- Drives an overhung worm; 40 a year. Stations x from the mesh.
- Worm: x -23 to 27, bore 10, with a key 3 x 3 x 10 at x 14. An M6 nut, 5 thick, inside its free end bears at x -17. No end float allowed.
- Floating bearing 12 x 24 x 6 from x 30, with circlip. It is slid on from the coupling's end.
- A fixed pin, 15 across, crosses at x 52, its centre 12.5 from the axis.
- Thrust bearing pair, bore 10, x 76.5 to 92.5, then a 3 mm spacer and two M10 x 0.75 nuts, 5 thick each.
- A sleeve of bore 6 floats on the end, x 107 to 117, joined by a 2 mm shear pin at x 112.5.
- In a jam: 4.4 N m; at the mesh 1.9 kN along x at radius 13.25, 0.7 kN radial, 0.33 kN tangential.

The worm overhangs its first bearing, so bending rules. In a jam it reaches about 49 N m at that bearing. The shaft is 17-4PH bar aged to H1150, good for 725 MPa, turned and then ground on its seats between centres.

A 15 mm collar separates worm and bearing. The M6 stud pulls the worm against it, and the key seat takes the torque.

The crossing pin leaves 5 from the axis, so the shaft is waisted to 9 there, with 5 mm ramps. There, 34 N m on 72 mm³ is 470 MPa, and about 500 with the thrust.

The shank is 11.9, so the 12 mm bearing slides over it. That leaves a shoulder of only 0.95 for the thrust pair, so its edge is barely broken. The nuts clamp the inner rings against it.

The stub is 5.9, so the sleeve floats by 0.05 and the shear pin carries torque alone.

The model, in FreeCAD:

```python
"""Worm shaft. Origin at the mesh. The nuts clamp the pair's inner rings solid against a shoulder; their force passes no ball"""

import FreeCAD as App
import Part
from FreeCAD import Vector

PITCH = {2: 0.4, 2.5: 0.45, 3: 0.5, 4: 0.7, 5: 0.8, 6: 1, 8: 1.25}
EDGE = 0.4
CLIP_GROOVE_D = {12: 11.5, 15: 14.3}
CLIP_GROOVE_W = 1.1
SHIM_RING_T = 0.5
LEAD_IN = 1.2
WORM_X = (-23, 27)
WORM_SCREW_X = (-19.5, 14)
STUD_D, STUD_RELIEF_D, STUD_RELIEF_W = 6, 4.6, 2
WORM_NUT_T = 5
NUT_RECESS_L = 6
KEY_W = 3
KEY_L = 10
KEY_SEAT = 1.8
WORM_NUT_X, KEY_X = WORM_X[0] + NUT_RECESS_L, WORM_SCREW_X[1]
BLOCK_X = 28
BLOCK_L = 67.5
PIVOT_X = 52
FRONT_BORE = 12
FRONT_W = 6
FRONT_SINK = 2
SHAFT_D = 10
PAIR_W = 16
COLLAR_D, SHANK_D, FRONT_SEAT_L = 15, 11.9, 9
WAIST_D, WAIST_L, WAIST_RAMP = 9, 6, 5  # clears the pivot pin
SHAFT_SPACER_L = 3
NUT_T = 5
SLIP = 0.02
COLLAR_X, KEY_FLOOR_R = WORM_X[1], SHAFT_D / 2 - KEY_SEAT
SHEAR_PIN_D = 2
SHEAR_BORE = 6
SHEAR_FLOAT = 0.05
STUB_D = SHEAR_BORE - 2 * SHEAR_FLOAT
SPIGOT_L = 2.5
COUPLING_X = 108
COUPLING_L = 31
COUPLING_GRIP = 9
COUPLING_SCREW_IN = 4.5
COUPLING_SCREW_ANGLE = -135
HOUSING_X = BLOCK_X + BLOCK_L
FRONT_X, PAIR_X = BLOCK_X + FRONT_SINK, HOUSING_X - SPIGOT_L - SHIM_RING_T - PAIR_W
WAIST_X = (PIVOT_X - WAIST_L / 2, PIVOT_X + WAIST_L / 2)
NUT_X = PAIR_X + PAIR_W + SHAFT_SPACER_L
SHAFT_THREAD_X = (NUT_X - 1.5, NUT_X + 2 * NUT_T + 1)
COUPLING_SCREW_X = (COUPLING_X + COUPLING_SCREW_IN, COUPLING_X + COUPLING_L - COUPLING_SCREW_IN)
SHEAR_X, SHAFT_END_X = COUPLING_SCREW_X[0], COUPLING_X + COUPLING_GRIP


def key_outline():
    x, r = KEY_L / 2 - KEY_W / 2, KEY_W / 2
    return Part.Wire([
        Part.LineSegment(Vector(-x, -r, 0), Vector(x, -r, 0)).toShape(),
        Part.Arc(Vector(x, -r, 0), Vector(x + r, 0, 0), Vector(x, r, 0)).toShape(),
        Part.LineSegment(Vector(x, r, 0), Vector(-x, r, 0)).toShape(),
        Part.Arc(Vector(-x, r, 0), Vector(-x - r, 0, 0), Vector(-x, -r, 0)).toShape(),
    ])


STUD_X = (WORM_NUT_X - WORM_NUT_T - EDGE, WORM_NUT_X + PITCH[STUD_D])
WORM_SEAT_X = STUD_X[1] + STUD_RELIEF_W
FRONT_CLIP_GROOVE = (CLIP_GROOVE_D[FRONT_BORE], FRONT_X + FRONT_W, FRONT_X + FRONT_W + CLIP_GROOVE_W)


def shaft_section():
    """Half section (station, radius) of the worm shaft with its waist and grooves."""
    r, stud, seat, stub, end = SHAFT_D / 2, STUD_D / 2, (SHAFT_D - SLIP) / 2, STUB_D / 2, SHAFT_END_X
    groove_d, groove_start, groove_end = FRONT_CLIP_GROOVE
    return [(STUD_X[0], 0), (STUD_X[0], stud - EDGE), (STUD_X[0] + EDGE, stud), (STUD_X[1], stud),
            (STUD_X[1], STUD_RELIEF_D / 2), (WORM_SEAT_X, STUD_RELIEF_D / 2),
            (WORM_SEAT_X, seat - EDGE), (WORM_SEAT_X + EDGE, seat), (COLLAR_X, seat), (COLLAR_X, COLLAR_D / 2), (FRONT_X, COLLAR_D / 2),
            (FRONT_X, FRONT_BORE / 2), (groove_start, FRONT_BORE / 2), (groove_start, groove_d / 2),
            (groove_end, groove_d / 2), (groove_end, FRONT_BORE / 2),
            (FRONT_X + FRONT_SEAT_L, FRONT_BORE / 2), (FRONT_X + FRONT_SEAT_L + LEAD_IN, SHANK_D / 2),
            (WAIST_X[0] - WAIST_RAMP, SHANK_D / 2), (WAIST_X[0], WAIST_D / 2), (WAIST_X[1], WAIST_D / 2),
            (WAIST_X[1] + WAIST_RAMP, SHANK_D / 2),
            (PAIR_X, SHANK_D / 2), (PAIR_X, r), (SHAFT_THREAD_X[1] - EDGE, r), (SHAFT_THREAD_X[1], r - EDGE), (SHAFT_THREAD_X[1], stub),
            (end - EDGE, stub), (end, stub - EDGE), (end, 0)]


points = [Vector(x, r, 0) for x, r in shaft_section()]
half = Part.Face(Part.makePolygon(points + points[:1]))
shaft = half.revolve(Vector(0, 0, 0), Vector(1, 0, 0), 360)

key_seat = Part.Face(key_outline()).extrude(Vector(0, 0, KEY_W))
key_seat.translate(Vector(KEY_X, 0, KEY_FLOOR_R))

pin_hole = Part.makeCylinder(SHEAR_PIN_D / 2, STUB_D + 2, Vector(SHEAR_X, -STUB_D / 2 - 1, 0), Vector(0, 1, 0))
pin_hole.rotate(Vector(0, 0, 0), Vector(1, 0, 0), COUPLING_SCREW_ANGLE)

result = shaft.cut(key_seat).cut(pin_hole)
Part.show(result)
```
